- Rear wall of a woodworking machine's cabinet, 770 mm high. It also stiffens the post that carries the spindle's guide.
- Datum: floor, cabinet middle; x to the right seen from the front.
- Side walls: inner faces at x ±479.5, bend radius 6 inside. Their 3 mm rear flanges turn in to x ±442.5 and lie behind this wall.
- Post: a channel, x -165 to 117, its open side against the wall. It takes 300 N from the cutter and 975 N of sliding weight.
- Truck forks pass under the floor plate, below z 40, between x ±368.
- Service door outside: x 128 to 428, z 110 to 685, for belt changes. Its lock at x 198 has a cam reaching 45 mm left, to hook behind the wall.
- Control box, 3 kg, at x -310, z 380: four M5 on 180 x 150, two M4 254 apart.
- Mains inlet at x -310, z 110: body 44, four M5 on 56 x 56.
- 1,200 a year.

The wall must close the cabinet, stiffen the post and give access to the belt. It is one flat sheet of 3 mm S235, cut by laser, welded in and powder coated with the cabinet.

- **Width 945 mm.** It laps each rear flange by 30 mm and stops 7 mm short of the side walls, clear of their 6 mm bend radius.
- **Post.** Welded along both edges of the channel, the wall turns it into a closed box, which resists twisting far better than an open section.
- **Service opening, 245 x 525 mm.** The door laps it by at least 18 mm all round. Its left edge is at x 165 and the cam's tip at 198 - 45 = 153, so the cam has 12 mm to grip.
- **Bottom notch, 736 x 40 mm.** It lets the forks in under the floor.
- **Holes.** The inlet's 46 mm hole leaves 1 mm round its body. M5 screws get 5.5 mm holes and M4 screws 4.5 mm, all cut with the outline.

The model, in FreeCAD:

```python
"""Back wall, drawn lying flat: x as in the brief, y the height above the floor (the brief's z), z from the rear face toward the cabinet's front."""

import FreeCAD as App
import Part
from FreeCAD import Vector

CLEARANCE = {4: 4.5, 5: 5.5, 6: 6.6, 8: 9, 10: 11, 12: 13.5}  # ISO 273 holes
CAB_W = 965
CAB_H, WALL = 770, 3  # the cabinet's height and the sheet's thickness
RETURN, LAP = 40, 30  # flanges that the back wall laps on
FOOT_X = 368
FOOT_H = 40
OPENING_R = 15
HATCH_X, HATCH_Z = (165, 410), (135, 660)
CONTROL_X = -310
CONTROL_Z = 380
CONTROL_SCREWS, RAIL_SCREWS = [(x, y) for x in (-90, 90) for y in (-75, 75)], [(-127, 0), (127, 0)]
INLET_X = -310
INLET_Z = 110
INLET_CUTOUT = 46
INLET_HOLES = 56


def corners_of(w, h, centre=(0, 0)):
    return [(centre[0] + sx * w / 2, centre[1] + sy * h / 2) for sx, sy in ((-1, -1), (1, -1), (1, 1), (-1, 1))]


def rectangle(u, v, r=0):
    """A plate as thick as the wall, with corners of radius r."""
    plate = Part.makeBox(u[1] - u[0], v[1] - v[0], WALL, Vector(u[0], v[0], 0))
    if r:
        plate = plate.makeFillet(r, [e for e in plate.Edges if e.BoundBox.ZLength > WALL / 2])
    return plate


def rods(d, places, length):
    return [Part.makeCylinder(d / 2, length, Vector(x, y, 0)) for x, y in places]


WALL_HOLES = {5: [(CONTROL_X + x, CONTROL_Z + z) for x, z in CONTROL_SCREWS] + corners_of(INLET_HOLES, INLET_HOLES, (INLET_X, INLET_Z)),
              4: [(CONTROL_X + x, CONTROL_Z + z) for x, z in RAIL_SCREWS]}
BETWEEN_FEET = rectangle((-FOOT_X, FOOT_X), (-FOOT_H, FOOT_H), 3)

a = CAB_W / 2 - RETURN + LAP
wall = rectangle((-a, a), (0, CAB_H))
cuts = [BETWEEN_FEET, rectangle(HATCH_X, HATCH_Z, OPENING_R)]
cuts += rods(INLET_CUTOUT, [(INLET_X, INLET_Z)], WALL)
for d, places in WALL_HOLES.items():
    cuts += rods(CLEARANCE[d], places, WALL)

result = wall.cut(cuts)
Part.show(result)
```
